This socket holds a thigh amputee's limb; all 400 a year follow different scans. Its base plane lies 34 mm above the knee axis, centred 3.3 mm behind it, leaning back 6 degrees and turned 10 to the right. From that plane, along its normal, a metal anchor's flange fills 10 to 15 mm: 57 mm across, set 4.5 mm forward, with screws 14.5 mm ahead (21 mm to each side) and 15 mm behind (17 mm), the rear two in lobes of 5 mm radius. Each screw has an 8 mm spacer, 15 mm long. On the floor inside lie a clamp plate, 63 mm square, 5 thick and 8.5 forward, and an 8 mm pad. The anchor's clamp screw below must stay reachable from the right. Outside comes a strap tab on a 5 mm rivet with 6 mm of grip, and on the inner wall come two 25 mm hook patches. The wearer weighs 125 kg, and the forefoot load brings about 260 N m to the base. Expect sweat.

No two sockets are alike, so a mould has no use. Powder printing in PA12 builds the scanned shape directly, and paint closes the surface.

The bending moment is greatest at the base and fades upward. The wall follows it, measured level: 8 mm round the floor, about 5 mm at mid height and 3.5 to 4 mm at the brim, which rises and falls with the limb. Where the front flares just above the floor, the wall is only about 6.5 mm square to its face.

The floor is 15.1 mm thick, 0.1 mm more than the spacers. Tightening squeezes it by 0.1 / 15.1, about 11 MPa in nylon, before the screws bear on metal. So the joint starts preloaded but cannot be crushed. Powder printing holds only about 0.3 mm, though, and a floor 0.1 mm too thin is not squeezed at all. So the flange's pocket, which the model still has at its finished size, must be printed 0.5 mm tight all over, then milled to size until the floor measures 15.1 mm at its thickest screw hole. The floor's inner face stays as printed, so each spacer must then be ground to 0.1 mm less than the floor at its own hole, within 0.02 mm.

Plate and pad stand on the flat floor, and only the wall behind them is cut back to clear them, by up to about 2.4 mm at the right rear, where only about 5.6 mm of wall is left. The flange has a close pocket. The lower skirt is cut away in front to free the clamp screw. Flat lands take rivet and patches: the rivet's faces outward and is thickened from within, the patches' stand on the inner wall. A shallow 0.8 mm bulge runs round the outside, and a step of the same height round the inside. As drawn, the brim, this step and the lands' inner edges are sharp, and the limb bears on them. Before printing, both edges of the brim must be rounded to 1.5 mm, the inner edge of the rivet's land to 1 mm and those of the patches' lands to 0.5 mm, which leaves the patches their full 25 mm of flat, and the step must fade out over 10 mm. Strength at the base must be tested.

The model, in CadQuery:

```python
"""Socket. The origin is on the knee axis, not on the base plane; X points forward, Y to the wearer's left, Z up."""

import math
import cadquery as cq

SOCKET_LEAN = 6  # degrees by which the base leans back
BLEND_R = 5.5  # inside corner of a milled outline
RECEIVER_SHOULDER = 32
ANCHOR_H = 15
SOCKET_ROWS = [
    (27, -3, 0, 8, (16, 18, 21, 25, 26, 26, 26, 27, 27, 26, 23, 18)),
    (36, -2, 0, 8, (23, 24, 26, 31, 32, 32, 32, 33, 33, 32, 30, 25)),
    (46, 3, 0, 8, (29, 28, 31, 37, 41, 40, 38, 41, 40, 38, 35, 31)),
    (58, 9, 0, 8, (36, 37, 40, 45, 49, 49, 45, 49, 47, 43, 40, 38)),
    (75, 14, 0, 8, (45, 47, 49, 51, 56, 58, 56, 59, 55, 47, 43, 43)),
    (100, 14, 0, 5.5, (47, 49, 51, 55, 61, 64, 63, 66, 60, 50, 44, 44)),
    (135, 14, 0, 5, (43, 45, 51, 58, 66, 71, 72, 72, 65, 54, 45, 42)),
    (170, 13, -1, 5, (42, 44, 52, 61, 69, 75, 76, 74, 69, 59, 48, 43)),
    (205, 11, -1, 4.5, (43, 45, 54, 65, 73, 76, 77, 76, 71, 63, 55, 47)),
    (240, 9, -2, 4, (45, 46, 55, 70, 76, 78, 79, 78, 72, 66, 63, 53)),
    (270, 5, -3, 3.5, (47, 50, 56, 76, 92, 89, 83, 79, 71, 67, 63, 55)),
    (300, 1, -4, 3.5, (50, 55, 62, 83, 105, 102, 89, 79, 66, 64, 61, 54)),
    (344, -9, -5, 3.5, (54, 58, 71, 94, 117, 118, 100, 78, 58, 54, 56, 57)),
]
BRIM = (292, 290, 283, 272, 255, 240, 239, 251, 267, 278, 285, 288, 288, 291, 303, 323, 334, 339, 339, 335, 322, 305, 297, 294)  # its height at every 15 degrees
BRIM_CENTRE = (1, -4)
LAYER_CREASE, LAYER_EDGE, LAYER_T, LAYER_RUN = 187.5, 196, 0.8, 50  # heights of the outside bulge and the inside step, their size, and how far down the step fades out
SOCKET_FLOOR = 15.1  # over the anchor
SKIRT_X, SKIRT_TURN = 1, 16  # where its lower edge starts to rise, and the degrees by which that lies further forward on the wearer's right
ANCHOR_CLOCK = -10
JAW_H = 9
JAW_SLIT = 1
FLANGE_D, FLANGE_X = 57, 4.5
FRONT_SCREW, REAR_SCREW, LOBE_R = (14.5, 21), (-15, 17), 5  # two M5 screws before the axis and two behind it
PRONG_X, PRONG_L, PRONG_W, PRONG_R, PRONG_T = 8.5, 63, 63, 20, 5
SPACER_D = 8
PAD_T = 8
RIVET_AT, RIVET_BEARING, RIVET_D, SOCKET_GRIP = (50.8, 18.5, 240.5), 18, 5, 6
TAB_R = 8.5
PATCH = 25
PATCHES = (((-12.3, -62.3, 291), (0.22, 0.97, -0.12)), ((-57, 28, 231), (0.88, -0.44, 0.16)))  # middle of each land, and the way it faces
DOME_Z = 2
SIDES = (-1, 1)  # the wearer's right, then left


def polar(radius, degrees, centre=(0, 0)):
    return centre[0] + radius * math.cos(math.radians(degrees)), centre[1] + radius * math.sin(math.radians(degrees))


def closed_curve(points):
    return cq.Edge.makeSpline([cq.Vector(*p) for p in points], periodic=True, parameters=list(range(len(points) + 1)))


def blended(rows, steps=3):
    """The rows, with more between them on a smooth curve: a loft through few sections bulges."""
    rows = [[2 * a - b for a, b in zip(*rows[:2])], *rows, [2 * b - a for a, b in zip(*rows[-2:])]]
    return [[b + t * (c - a + t * (2 * a - 5 * b + 4 * c - d + t * (3 * (b - c) + d - a))) / 2 for a, b, c, d in zip(*rows[k:k + 4])]
            for k in range(len(rows) - 3) for t in (i / steps for i in range(steps))] + [rows[-2]]


SOCKET_SEAT = cq.Location((0, 0, DOME_Z), (0, 1, 0), -SOCKET_LEAN)
ANCHOR_SEAT = SOCKET_SEAT * cq.Location((0, 0, RECEIVER_SHOULDER), (0, 0, 1), ANCHOR_CLOCK)
TAB_PLANE = cq.Plane(RIVET_AT, xDir=(*polar(1, RIVET_BEARING + 90), 0), normal=(*polar(1, RIVET_BEARING), 0))
PATCH_PLANES = [cq.Plane(at, xDir=cq.Vector(0, 0, 1).cross(cq.Vector(*way)), normal=way) for at, way in PATCHES]
PRONG_SCREWS = [(x, side * y) for x, y in (FRONT_SCREW, REAR_SCREW) for side in SIDES]
LOBES = PRONG_SCREWS[2:]
FLANGE_Z, PRONG_Z = JAW_H + JAW_SLIT, ANCHOR_H + SOCKET_FLOOR


def lobed(d, x, height, grow=0):
    """A disc with a lobe round each rear screw."""
    lobes = cq.Workplane("XY").pushPoints(LOBES).circle(LOBE_R + grow).extrude(height)
    return (
        cq.Workplane("XY")
        .center(x, 0)
        .circle(d / 2 + grow)
        .extrude(height)
        .union(lobes)
        .edges("|Z")
        .filter(lambda e: e.Center().x < 0)
        .fillet(BLEND_R - grow)
    )


def prong_outline(grow=0):
    return (
        cq.Sketch()
        .push([(PRONG_X, 0)])
        .rect(PRONG_L + 2 * grow, PRONG_W + 2 * grow)
        .reset()
        .vertices()
        .fillet(PRONG_R + grow)
    )


def lofted(inside, more):
    sections = [
        cq.Wire.assembleEdges([closed_curve([(*polar(radii[k % 12] - inside * wall + more(z), 30 * k, (x, y)), z) for k in range(6, 18)])])
        for z, x, y, wall, *radii in blended([(*row[:4], *row[4]) for row in SOCKET_ROWS], 2)
    ]
    return cq.Workplane(obj=cq.Solid.makeLoft(sections))


def above(body, seat):
    """The part of the body on the upper side of the seat."""
    return body.intersect(cq.Workplane(cq.Plane(seat)).box(1000, 1000, 1000, centered=(True, True, False)))


def brim(radius):
    return closed_curve([(*polar(radius, 15 * k, BRIM_CENTRE), BRIM[k % 24]) for k in range(5, 29)])


room = above(lofted(1, lambda z: 0), cq.Location((0, 0, LAYER_EDGE)))
room = room.union(lofted(1, lambda z: -LAYER_T * min(1, max(0, 1 - (LAYER_EDGE - z) / LAYER_RUN))))
room = above(room, ANCHOR_SEAT * cq.Location((0, 0, PRONG_Z)))

socket = above(lofted(0, lambda z: LAYER_T * (abs(z - LAYER_CREASE) < 1)), ANCHOR_SEAT).cut(room)
over_brim = cq.Solid.extrudeLinear(cq.Face.makeRuledSurface(brim(25), brim(150)), cq.Vector(0, 0, 150))
socket = socket.cut(cq.Workplane(obj=over_brim))

# only the flange touches its pocket
flange_pocket = lobed(FLANGE_D, FLANGE_X, ANCHOR_H + 1, 0.2).translate((0, 0, -1))
socket = socket.cut(cq.Workplane(obj=flange_pocket.val().moved(ANCHOR_SEAT)))

anchor = cq.Workplane(cq.Plane(ANCHOR_SEAT))
socket = socket.cut(anchor.workplane(offset=PRONG_Z).placeSketch(prong_outline(0.3)).extrude(PRONG_T + PAD_T))

# the skirt rises in front, and the clamp's lug and screw lie open
skirt_seat = ANCHOR_SEAT * cq.Location((0, 0, 0), (1, 0, 0), 90) * cq.Location((0, 0, 0), (0, 1, 0), SKIRT_TURN)
socket = socket.cut(
    cq.Workplane(cq.Plane(skirt_seat))
    .polyline([(SKIRT_X, -1), (FLANGE_D, -1), (FLANGE_D, JAW_H + JAW_SLIT / 2), (SKIRT_X + FLANGE_Z, JAW_H + JAW_SLIT / 2)])
    .close()
    .extrude(FLANGE_D, both=True)
)
socket = socket.cut(anchor.pushPoints(PRONG_SCREWS).circle(SPACER_D / 2 + 0.2).extrude(PRONG_Z + 1))

# land for the strap tab's rivet
socket = socket.union(cq.Workplane(TAB_PLANE).circle(TAB_R - 1).extrude(-SOCKET_GRIP))
socket = socket.cut(cq.Workplane(TAB_PLANE).circle(RIVET_D / 2 + 0.1).extrude(2 * SOCKET_GRIP, both=True))

patch = cq.Sketch().rect(PATCH + 1, PATCH + 1).vertices().fillet(3)
for plane in PATCH_PLANES:
    socket = socket.union(cq.Workplane(plane).placeSketch(patch).extrude(-2.8))
    socket = socket.cut(cq.Workplane(plane).placeSketch(patch).extrude(5))

result = socket
```
